At the lower end of a laser cladding head, this piece carries two screw-on nozzle cones, cools them, and leads powder into the ring-shaped gap between them; 60 a year. Measured down from its top face, a steel neck enters it with a 33.9 mm spigot 2 mm deep and a 22 mm stem to 19 mm, bored 16 mm for the beam, with cooling water at 4 bar supplied round the stem, and four 6.35 mm powder tubes arrive radially at 8 mm depth, 90° apart, and reach 6 mm into it. The outer cone, 58 mm across, ends at 15 mm and has an M50 × 1 thread to 21 mm and a 48 mm pilot to 25 mm; the inner cone starts at 25 mm, 35 mm across, with a 28 mm pilot to 27.5 mm and an M24 × 1 thread to 34.5 mm; reflected laser light heats both.

Heat has to travel from the cones through threads and seats into the water, so the body is copper. It is nearly all round, and is turned; only the powder ways are drilled, in a jig.

A 34 mm bore, 15 mm deep, leaves a ring 6 mm wide round the neck's stem for the water. Below it a 22.1 mm socket takes the stem's end, with a gap that silver brazing fills, which keeps water out of the beam's bore.

Each powder tube enters a 6.4 mm hole, 8 mm deep. From its end a 3 mm way drops at 21 mm radius and opens into the gap between the cones. The tube is brazed in only 6 mm deep, set by a gauge: at the hole's end it would cover half of this way. At this radius 2.5 mm of copper remains between the way and the water, and 2.1 mm at the point of the tube's hole.

Both cones centre on plain pilots, 48 and 28 mm, with 0.04 mm of play, and the threads only pull. Fine 1 mm pitches keep the walls thick, and each thread has a relief so that the cone seats flat. The inner cone bears on its wide seat at 25 mm only. A lower shoulder at 27.5 mm, where the cone's pilot ends, would meet the cone at the same time and might carry it alone, which would leave the wide seat open to powder and poor at passing heat. The lower shoulder therefore lies at 27.3 mm, and 0.2 mm stays clear there.

The model, in CadQuery:

```python
"""Nozzle body. Heights run up from the nozzle's tip, at z = 0; the body's top face lies at z = 63."""

import cadquery as cq

FIT = 0.04  # comes off every pilot and spigot
LEAD_IN = 0.5
NOZZLE_D = 58
NOZZLE_SEAM = 48
NOZZLE_TOP = 63
INLET_Z = 55


def spun(profile):
    """A body of revolution from corners (diameter, height)."""
    return cq.Workplane("XZ").polyline([(d / 2, h) for d, h in profile]).close().revolve(360, (0, 0), (0, 1))


def pilot(d):
    """The size of what goes into a seat."""
    return d - FIT


def drill(d, depth):
    """A drill down from the origin; a blind hole ends in the drill's point."""
    return spun([(0, 0), (d, 0), (d, -depth), (0, -depth - 0.3 * d)])


INLET_WAYS = [45 + 90 * i for i in range(4)]
CONE_THREAD, CONE_THREAD_Z, CONE_PILOT, POWDER_ROOF = (50, 1), 42, 48, 38
TIP_THREAD = (24, 1)
TIP_THREAD_Z = (28.5, 35.5)
TIP_PILOT = 28
TIP_CLEAR = 0.2  # between the lower shoulder and the inner cone, so that the cone bears on its wide seat only
TIP_RELIEF = TIP_THREAD_Z[1] - 1.5 * TIP_THREAD[1]
WATER_RING = 34
STEM_D = 22
STEM_FOOT = 44
NECK_BORE = 16


def make_nozzle_body():
    """It carries both cones, and cools them through their seats."""
    (d, pitch), low, (tip, fine), (foot, step) = CONE_THREAD, CONE_THREAD_Z, TIP_THREAD, TIP_THREAD_Z
    high = NOZZLE_SEAM - 1.5 * pitch
    step += TIP_CLEAR
    body = spun([
        (NECK_BORE, foot), (tip - 1.4 * fine, foot), (tip, foot + 0.7 * fine), (tip, TIP_RELIEF),
        (tip - 1.6, TIP_RELIEF), (tip - 1.6, step), (TIP_PILOT - 1, step), (pilot(TIP_PILOT), step + LEAD_IN),
        (pilot(TIP_PILOT), POWDER_ROOF), (CONE_PILOT - 1, POWDER_ROOF), (pilot(CONE_PILOT), POWDER_ROOF + LEAD_IN),
        (pilot(CONE_PILOT), low), (d - pitch, low), (d, low + pitch / 2),
        (d, high), (d - 1.6, high), (d - 1.6, NOZZLE_SEAM), (NOZZLE_D, NOZZLE_SEAM),
        (NOZZLE_D, NOZZLE_TOP), (WATER_RING, NOZZLE_TOP), (WATER_RING, NOZZLE_SEAM),
        (STEM_D + 0.1, NOZZLE_SEAM), (STEM_D + 0.1, STEM_FOOT), (NECK_BORE, STEM_FOOT),
    ])
    inlet = drill(6.4, 8).rotate((0, 0, 0), (0, 1, 0), 90).translate((NOZZLE_D / 2, 0, INLET_Z))
    riser = drill(3, INLET_Z - POWDER_ROOF).rotate((0, 0, 0), (1, 0, 0), 180).translate((21, 0, POWDER_ROOF))
    for a in INLET_WAYS:
        body = body.cut(inlet.rotate((0, 0, 0), (0, 0, 1), a))
        body = body.cut(riser.rotate((0, 0, 0), (0, 0, 1), a))
    return body


result = make_nozzle_body()
```
